- Lies between an outboard's two clamp brackets and the painted 6 mm aluminium transom of a boat, and takes the wear and pressure of the brackets.
- Datum: the transom's centre line and top edge, measured down its face.
- Engine bolts, M12: 163.5 mm each side at 89 mm down; 125.5 mm each side at 292 mm down.
- Bracket flanges: from 76 mm off centre out to 186 mm at the upper bolts and 150 mm at the lower; they reach from 25 to 348 mm down.
- Two tapped M4 holes in the transom, 165 mm each side at 308 mm down, can locate it before the engine is hung.
- At full thrust each bracket presses with about 3.8 kN near its lower end.
- Salt spray. Ten a year.

One plate under both brackets keeps them in one plane. I cut it by laser from 5052, the transom's own metal family, so the two do not corrode each other, and paint it.

It is 380 mm wide, which puts 4 mm beyond the widest bracket on each side, and 292 mm high, from 34 to 326 mm down. The lowest 22 mm of each bracket therefore overhangs it, and the thrust bears at the pad's lower edge. Spread over a 74 mm wide flange and a 20 mm strip, 3.8 kN is about 2.6 MPa, which 3 mm of plate passes on easily.

The four bolt holes are 13 mm. Two 4.5 mm holes take M4 screws that hold the pad while the engine is away; they lie outside the narrow lower flanges, so their heads stay clear. The corners have 6 mm radii.

The part in build123d (millimetres):

```python
"""Engine pad. Origin at its middle, on the transom's face 180 mm down from the top edge; y up the face, z aft."""

from build123d import *

CLEAR = {3: 3.4, 4: 4.5, 5: 5.5, 6: 6.6, 8: 9, 10: 11, 12: 13}  # clearance holes


def pair(wide, y=0):
    return [(wide / 2, y), (-wide / 2, y)]


ENGINE_HOLES, ENGINE_STEP = pair(327, -51) + pair(251, -254), 19  # ABYC S-12 outboard pattern, and the pitch of the brackets' holes
ENGINE_BOLTS = [(x, v - 2 * ENGINE_STEP) for x, v in ENGINE_HOLES]  # in the third of four
ENGINE_PAD, ENGINE_PAD_V, ENGINE_PAD_SCREWS = (380, 292, 3), -180, pair(330, -308)


def flat(wide, long, t, corner, *holes):
    """A plate on z = 0 with groups of holes, each (points, diameter)."""
    with BuildPart() as plate:
        with BuildSketch():
            RectangleRounded(wide, long, corner)
            for points, d in holes:
                with Locations(*points):
                    Circle(d / 2, mode=Mode.SUBTRACT)
        extrude(amount=t)
    return plate.part


result = flat(*ENGINE_PAD, 6, *[([(x, v - ENGINE_PAD_V) for x, v in points], CLEAR[d]) for points, d in ((ENGINE_BOLTS, 12), (ENGINE_PAD_SCREWS, 4))])
```
